Foam buoyancy blocks on an underwater vehicle are held down by M10 studs and lock nuts. The foam is too soft for a nut to bear on directly. Design what goes between them; each vehicle has six places, so 72 a year.

At four places the stud comes up through a 24 mm hole, at the bottom of a round pocket 76 mm across. At the other two it passes a 16 mm hole in a flat face. One piece should serve all six. The nut is 16 mm across flats.

The floats push up with about 400 N at each pocket. The parts stay in seawater for years and are undone now and then to lift the floats off.

A standard M10 washer is 20 mm across and would drop into the 24 mm hole. This one is 70 mm across, which leaves 3 mm all round in the pocket.

Over the larger hole it still bears on π/4 x (70² - 24²) = 3,400 mm², so 400 N presses the foam with only 0.12 MPa. That leaves plenty in hand for tightening the nut.

It is a flat disc of 316, 3 mm thick, cut by laser with its 11 mm hole in the same pass. Stainless suits the studs and nuts, and survives repeated undoing without a coating to scratch. There is nothing to bend or machine, and one size covers both kinds of place.

CAD program (OpenSCAD, mm):

```openscad
// Float washer.

$fn = 192;

eps = 0.01;

d = 70;
depth = 3;
clear_10 = 11;

difference() {
    cylinder(d = d, h = depth);
    translate([0, 0, -eps])
        cylinder(d = clear_10, h = depth + 2 * eps);
}
```
